This part stands on the bench at the right rear corner of a 60 kg desktop milling machine and joins three carbon fibre pipes of its frame.

Datum: the post's axis at bench level; x right, y to the rear, z up.
- Post: vertical, its lower end at z = 32.
- Cross pipe: along x at y = 0, z = 20, coming from the left and ending at x = -7.3.
- Side pipe: along y at x = 0, z = 20, coming from the front and ending at y = -24.3.
- All pipes are 21 g6. The last 11 mm is reduced to 20.8 for adhesive.
- The cross pipe and the side pipe each go in with wet adhesive when their far ends are already closed.
- Load: 150 N down the post, 300 N when one side is lifted.
- Dry room. Two a year.

Three pipes have to meet squarely, and at two a year a casting pattern makes no sense. I mill the foot from C45, 50 × 60 × 50 mm, and fine-bore three sockets of 21 H7.

Each socket is 18 deep. That takes the whole 11 mm bond zone and leaves about 6 mm of ground pipe to centre it. The two base pipes stop 0.3 short of their floors, so they don't fix the frame's size. The bond is lightly loaded: 300 N over π × 20.8 × 11 = 719 mm² is 0.4 MPa.

Air trapped by the cross pipe would push it back out. A 6 mm hole runs from that socket's floor and narrows to 3 mm for the last 15 mm to the outer face. Each mouth has a 0.5 mm lead-in.

The side pipe traps air in the same way, and a plain blind socket has no way out for it. So a second 6 mm hole, on the side socket's axis and 23 mm deep from its floor, opens into the first.

The thinnest place is between the post's floor at z = 32 and the top of the cross socket at 30.5, where 1.5 mm of steel remains.

The part in build123d (millimetres):

```python
"""Right foot."""

from build123d import *

UP, DOWN, RIGHT, LEFT, BACK, FORE = (0, 0, 1), (0, 0, -1), (1, 0, 0), (-1, 0, 0), (0, 1, 0), (0, -1, 0)
SIDES = (-1, 1)
HANGING = (Align.CENTER, Align.CENTER, Align.MAX)
TAPPED = {3: 9, 4: 11, 5: 15, 6: 14, 8: 16}  # usual depth of a blind tapped hole
LEAD_IN = 0.5
WIDTH = 510
DEPTH = 510
POST_X = 230
REAR_POST_Y = 237
PIPE_D = 21
SOCKET = 18
PIPE_Z = 20
VENT_D = 3
VENT_L = 15
BLOCK_H = 50
BLOCK_OUT = WIDTH / 2 - POST_X
FOOT_FRONT = -42
BLOCK_BACK = DEPTH / 2 - REAR_POST_Y
FOOT_EYE = (4, BLOCK_BACK, PIPE_Z)
EYE_THREAD = 8
PANEL_Y = 165
PANEL_Z = 100
PANEL_T = 3
PANEL_BOLTS = [(y, s * 54) for y in (48, 76) for s in SIDES]
PANEL = Location(Plane((-WIDTH / 2 - PANEL_T, PANEL_Y, PANEL_Z), BACK, RIGHT))


def facing(way, points, on=Location()):
    """A place at each point, its z pointing out of the work."""
    return [on * Location(Plane(point, z_dir=way)) for point in points]


def lifted(places, by, on=Location()):
    """The same places, moved along their own z."""
    return [on * place * Pos(0, 0, by) for place in places]


FEET = [Pos(s * POST_X, REAR_POST_Y, 0) for s in SIDES]
PANEL_SEATS = facing(DOWN, [(x, y, PANEL_T) for x, y in PANEL_BOLTS], PANEL)


def block(x0, x1, y0, y1, z0, z1, on=Location(), mode=Mode.ADD):
    with Locations(on * Pos((x0 + x1) / 2, (y0 + y1) / 2, (z0 + z1) / 2)):
        Box(abs(x1 - x0), abs(y1 - y0), abs(z1 - z0), mode=mode)


def holes(places, d, depth):
    with Locations(*places):
        Cylinder(d / 2, depth, align=HANGING, mode=Mode.SUBTRACT)


def tapped(places, thread, depth=None):
    holes(places, thread, depth or TAPPED[thread])


def bored(places, d, depth, lead_in=LEAD_IN):
    """A seat with a lead-in."""
    holes(places, d, depth)
    with Locations(*places):
        Cone(d / 2, d / 2 + lead_in, lead_in, align=HANGING, mode=Mode.SUBTRACT)


def vent(socket, width):
    """A small hole from a socket to the outer face; air leaves by it as the pipe is glued in."""
    holes(socket, 2 * VENT_D, width - VENT_L)
    holes(socket, VENT_D, width)


side = 1

with BuildPart() as piece:
    block(-BLOCK_OUT, BLOCK_OUT, FOOT_FRONT, BLOCK_BACK, 0, BLOCK_H)
    cross = facing(LEFT, [(-BLOCK_OUT, 0, PIPE_Z)])
    bored(cross + facing(UP, [(0, 0, BLOCK_H)]) + facing(FORE, [(0, FOOT_FRONT, PIPE_Z)]), PIPE_D, SOCKET)
    if side > 0:
        vent(cross, 2 * BLOCK_OUT)
        holes(facing(FORE, [(0, FOOT_FRONT, PIPE_Z)]), 2 * VENT_D, -FOOT_FRONT - 1)  # the side socket's air leaves by the same vent
    else:
        tapped(facing(BACK, [FOOT_EYE]), EYE_THREAD)
        mirror(about=Plane.YZ, mode=Mode.REPLACE)
        tapped(lifted(PANEL_SEATS[0::2], 0, FEET[0].inverse()), 4)

result = piece.part
```
